We need the two side walls of a robot's pedestal, 400 a year, both alike. The pedestal stands on a press platen and carries a long beam that overhangs to one side. Datum: platen face, directly below the beam's near end; x along the beam, z up.

- Foot plate: top at z = 20, from x = 218 to 468.
- Plate under the beam: underside at z = 400, from x = 165 to 1,770.
- The sides stand 128 mm apart, with cross walls at x = 238 and 420 and ribs at 850 and 1,300 between them. A plate closing the underside will follow your lower edge.
- An air service unit hangs on one side by two M6 screws at x = 290 and 395, z = 243.

Together the sides take 3 kN m at the foot, fading towards the far end. All joints are welded and painted. Hands reach the edges.

The bending is greatest at the foot and fades outward, so the plate is deep near the foot and its lower edge rises at about 8 degrees, until a steep end closes it at x = 1,760. Large radii of 150 and 60 mm lead round the two lower corners.

The upright part is narrowest on the foot plate, where it is 238 mm wide. Two plates of 6 mm give 2 × 6 × 238² / 6 = 113,000 mm³, so 3 kN m makes 26 MPa. Mild steel S235 is ample and welds well.

Six millimetres also gives an M6 thread six turns, so the air unit needs no nuts inside the closed box. There is a third M6 hole at x = 500, and there are two windows with 16 mm corners.

The outline is laser-cut in one pass. Its edges are then chamfered from both faces, because hands meet them. With no bends or countersinks, one blank serves both sides.

The model, in CadQuery:

```python
"""Pedestal side."""

import cadquery as cq

BEAM_H = 100
BEAM_Z = 470
FOOT_T = 20
TOP_T = 20
WEB_TOP = BEAM_Z - BEAM_H / 2 - TOP_T
WEB_T = 6
WEB = [(228, FOOT_T), (466, FOOT_T), (543, 177, 150), (1725, 349, 60), (1760, WEB_TOP), (178, WEB_TOP)]
WEB_WINDOWS = [(652, 332, 145, 77), (1033, 347, 116, 47)]  # middle and size
WINDOW_R = 16
WEB_TAPS_X, WEB_TAPS_Z = (290, 395, 500), 243


def outline(corners):
    """A polygon plate; a third number rounds that corner."""
    plate = cq.Workplane("XZ").polyline([corner[:2] for corner in corners]).close().extrude(-WEB_T)
    for x, z, radius in (corner for corner in corners if len(corner) == 3):
        plate = plate.edges(cq.selectors.NearestToPointSelector((x, WEB_T / 2, z))).fillet(radius)
    return plate


side = outline(WEB)
for x, z, length, height in WEB_WINDOWS:
    window = cq.Workplane("XZ").center(x, z).rect(length, height).extrude(-WEB_T).edges("|Y").fillet(WINDOW_R)
    side = side.cut(window)

side = (
    side.copyWorkplane(cq.Workplane("XZ"))
    .pushPoints([(x, WEB_TAPS_Z) for x in WEB_TAPS_X])
    .hole(6, WEB_T)
)

result = side
```
